A coloured panel covers the opening in a small drone's roof and is what buyers see first. It must go on without tools or visible fixings and stay on in a 1.5 m drop.

Datum: floor and rotors' centre, nose to −y. The roof's recess is 1 mm deep and runs from y −23.6 to 22.4. Its half width is 11.7 at y −18 and 18.9 at y 1.6. At the rear a notch for the power button, 11.8 wide narrowing to 8.6, runs forward to y 16.4.

The roof's skin is at z 40 on the centreline at y 0. Creases run at x ±8.7 there, and the flanks fall 5.1 in the first 5.2 mm outward.

At x ±7.7 the roof has four holes at the recess's ends, 3.4 wide and 2.05 long: y −23.3 to −21.25 and y 20.05 to 22.1. Catches beyond them, 0.15 mm outside y −23.2 and y 22, face down at z 30.4 (front) and z 32.2 (rear). We need 200,000 a year.

Looks and a snap fit both point to ABS, injection moulded in its final colour against a polished cavity, so there is no painting.

The panel is 1 mm thick to lie flush, and follows the roof's creases and flanks. It is 0.4 mm smaller than the recess all round, which gives an even groove and hides small differences between the two mouldings.

Four hooks go down through the holes. Each is 2.2 mm wide at its tip and about 1.2 mm thick, and widens toward its root. The barbs stand out 0.65 mm, so they overlap the catches by 0.5 mm, with 0.05 mm of play below them. A slope under each barb leads it in.

The barbs point outward, past the panel's own edge. The cavity can therefore reach down to their upper faces, and the mould needs no side cores.

The part in build123d (millimetres):

```python
"""Top panel."""

import functools
import math
from build123d import *

SHUT_OFF = 3  # degrees of draft, on edges along which the mould's halves shut on each other
DECK_TOP = 29
ROOF_ROWS = [  # y, half width and height of the crease, and the crown over it
    (-42, 12.1, 29.9, 0.4), (-28, 9.8, 35, 0.6), (-14, 8.8, 38, 0.8), (0, 8.7, 39.2, 0.8),
    (14, 8.7, 39.1, 0.8), (28, 9, 37.7, 0.8), (42, 9.5, 34.7, 0.9)]
FLANK = [(0, 0), (5.2, 5.1), (15, 9.6)]  # out and down from the crease
FLANK_INSET = 0.4  # inner faces move in by this share of their depth, which keeps the wall even
CREASE_R = 1.5  # the creases are rounded inside, under the panel and on the floor of the roof's recess
ROOF_T = 1
CROWN_Z = 41
PANEL_FRONT = [(9.4, -23.2)]
PANEL_SIDE = [(11, -22), (11.3, -18), (11.8, -13.7), (12.7, -10), (14.5, -6.8), (16.6, -4.2), (18.2, -1.3), (18.5, 1.6), (17.4, 4.7),
              (15.5, 7.6), (13.4, 11.1), (12, 15.1), (11.3, 21)]
PANEL_BACK = [(9.8, 22), (6.2, 22), (4.6, 16)]
HOOK_X, HOOK_W, HOOK_T, HOOK_BARB, HOOK_NOSE = 7.7, 2.2, 1.1, 0.65, 1.3  # four hooks under the panel, which widen toward their roots
HOOK_ROWS = [(PANEL_FRONT[0][1], -1, 30.4), (PANEL_BACK[0][1], 1, 32.2)]  # the panel's edge, the way out, and z of the catch


def block(xs, ys, zs, taper=0):
    """A box between limits, drafted from the first height to the second."""
    with BuildPart() as part:
        with BuildSketch(Plane.XY.offset(zs[0])):
            with Locations((sum(xs) / 2, sum(ys) / 2)):
                Rectangle(abs(xs[1] - xs[0]), abs(ys[1] - ys[0]))
        extrude(amount=zs[1] - zs[0], taper=taper)
    return part.part


def prism(plane, points, start, end):
    """A section on that plane, drawn along its normal from start to end."""
    with BuildPart() as part:
        with BuildSketch(plane.offset(start)):
            with BuildLine():
                Polyline(*points, close=True)
            make_face()
        extrude(amount=end - start, dir=plane.z_dir)
    return part.part


def both_sides(points):
    return [*points, *[(-x, y) for x, y in reversed(points)]]


def plan(front, side, back, grow=0.0, lean=0.0):
    """A symmetric outline with straight ends and curved sides, grown all round and then narrowed by lean."""
    points = [Vector(p) for p in both_sides([*front, *side, *back])]
    moved = []
    for before, point, after in zip(points[-1:] + points, points, points[1:] + points[:1]):
        a, b = ((q - p).normalized().cross(Vector(0, 0, 1)) for p, q in ((before, point), (point, after)))
        moved.append(point + (a + b) * (grow / (1 + a.dot(b))) - Vector(math.copysign(lean, point.X), 0))
    first, last = len(front), len(front) + len(side) - 1
    with BuildSketch() as sketch:
        with BuildLine():
            Spline(*moved[first:last + 1])
            Polyline(*moved[last:len(moved) - last])
            Spline(*moved[len(moved) - last - 1:len(moved) - first])
            Polyline(*moved[len(moved) - first - 1:], *moved[:first + 1])
        make_face()
    return sketch.sketch


def plan_prism(face, z0, z1):
    with BuildPart() as part:
        with BuildSketch(Plane.XY.offset(z0)):
            add(face)
        extrude(amount=z1 - z0, dir=(0, 0, 1))
    return part.part


@functools.cache
def roof(depth=0.0):
    """A crowned top between two creases, and hollow flanks that fall from them; or the same so deep under the skin."""
    with BuildPart() as part:
        for y, half, height, crown in ROOF_ROWS:
            x, z = half - depth * FLANK_INSET, height - depth
            flank = [(x + out, z - down) for out, down in FLANK]
            with BuildSketch(Plane.XZ.offset(-y)) as section:
                with BuildLine():
                    Spline((x, z), (x / 2, z + 0.65 * crown), (0, z + crown), (-x / 2, z + 0.65 * crown), (-x, z))
                    ThreePointArc([(-u, v) for u, v in flank])
                    Polyline((-flank[-1][0], flank[-1][1]), (-flank[-1][0], 15), (flank[-1][0], 15), flank[-1])
                    ThreePointArc(flank[::-1])
                make_face()
                if depth >= ROOF_T:
                    fillet(section.vertices().group_by(Axis.Y)[-1], CREASE_R)
        loft()
    return part.part


def panel_prism(grow=0.0):
    return plan_prism(plan(PANEL_FRONT, PANEL_SIDE, PANEL_BACK, grow), DECK_TOP - 2, CROWN_Z)


def hook_blocks(half_width, along, heights, taper=0):
    """A block at each of the panel's hooks; along is measured out from the panel's edge, heights from the catch."""
    with BuildPart() as blocks:
        for edge, way, catch in HOOK_ROWS:
            for x in (HOOK_X, -HOOK_X):
                add(block((x - half_width, x + half_width), [edge + way * out for out in along], [catch + z for z in heights], taper))
    return blocks.part


@functools.cache
def make_top_panel():
    with BuildPart() as hooks:
        for edge, way, catch in HOOK_ROWS:
            tip, top = catch - HOOK_NOSE, catch + 9
            section = [(0, top), (0.1, catch - 0.05), (HOOK_BARB, catch - 0.05), (HOOK_BARB, catch - 0.35), (0, tip),
                       (0.05 - HOOK_T, tip), (-0.1 - HOOK_T, top)]
            add(prism(Plane.YZ, [(edge + way * out, z) for out, z in section], -10, 10))
        add(hook_blocks(HOOK_W / 2, (-2, 2), (-HOOK_NOSE, 9), -SHUT_OFF), mode=Mode.INTERSECT)
        add(roof(ROOF_T / 2), mode=Mode.INTERSECT)
    with BuildPart() as panel:
        add(roof())
        add(panel_prism(), mode=Mode.INTERSECT)
        add(roof(ROOF_T), mode=Mode.SUBTRACT)
        add(hooks.part)
    return panel.part


result = make_top_panel()
```
